A steel link holds a cabinet door open against the wind. We need the pin for its ends, the same at both if possible; 1000 a year.

From the link's top face down: the link is 8 mm thick with an 8 mm hole, and the pin must sit so fast in it that it can't tip. Under it, with 0.3 mm of play in all, lies a 3 mm track with an 8.2 mm slot, in which the pin slides. At the other end there is a 2.5 mm bracket wall with an 8.2 mm hole instead, and 35 mm of free depth below it. The link must not lift off either. At the sliding end a leaf spring, 9 mm wide, presses sideways on the pin between 16.6 and 25.7 mm below the link's top face.

A gust puts 3.5 kN through the link. Outdoors, no maintenance.

Welded into the link, the pin can't tip, so the link's force bends it at the link's underside. The lever is longest at the bracket: at most 0.8 mm of gap plus half the wall, 2.05 mm. At a diameter of 7.94 mm, 3.5 kN gives 146 MPa of bending there and 71 MPa of shear. That suits 304, which also needs no coating where it slides.

A head of 13 × 2 mm rests on the link's top. A groove, 6 mm in diameter and 0.75 wide, begins 11.3 mm below the head and takes a standard E-clip under the track. Link and track add up to 11 mm, so the link keeps its 0.3 mm of play there, and has 0.8 mm at the thinner bracket.

The shank runs on to 26 mm, so the spring bears over nearly its full width. The fixed end doesn't need that tail, but has room for it, and one pin then serves both ends.

It is turned from bar in one piece, with a 0.5 mm chamfer at its tip to lead it in.

CAD program (build123d, mm):

```python
"""Stay pin. Its tail runs on past the clip, for the leaf spring (the catch)."""

from build123d import *

CHAMFER = 0.5
PIN_PLAY, PIN_HEAD_H, GROOVE_W = 0.06, 2, 0.75  # the groove takes a DIN 6799 clip
PLAY = 0.3
STAY_T = 8
STAY_PIN = 8
TRACK_T = 3
CATCH_Z = -13
STAY_PIN_SIZES = (STAY_PIN, 13, STAY_T - CATCH_Z + 5, STAY_T + TRACK_T + PLAY, 6)
ON, UNDER = (Align.CENTER, Align.CENTER, Align.MIN), (Align.CENTER, Align.CENTER, Align.MAX)


def at_z(z):
    return Plane.XY.offset(z)


def headed_pin(hole, head_d, length, grip, groove_d):
    """Its head lies on z = 0; the clip's groove begins at the grip's depth."""
    with BuildPart() as pin:
        Cylinder(head_d / 2, PIN_HEAD_H, align=ON)
        Cylinder((hole - PIN_PLAY) / 2, length, align=UNDER)
        ends = pin.edges().filter_by(GeomType.CIRCLE).sort_by(Axis.Z)
        chamfer([ends[0], ends[-1]], CHAMFER)
        with BuildSketch(at_z(-grip)):
            Circle(hole / 2)
            Circle(groove_d / 2, mode=Mode.SUBTRACT)
        extrude(amount=-GROOVE_W, mode=Mode.SUBTRACT)
    return pin.part


result = headed_pin(*STAY_PIN_SIZES)
```
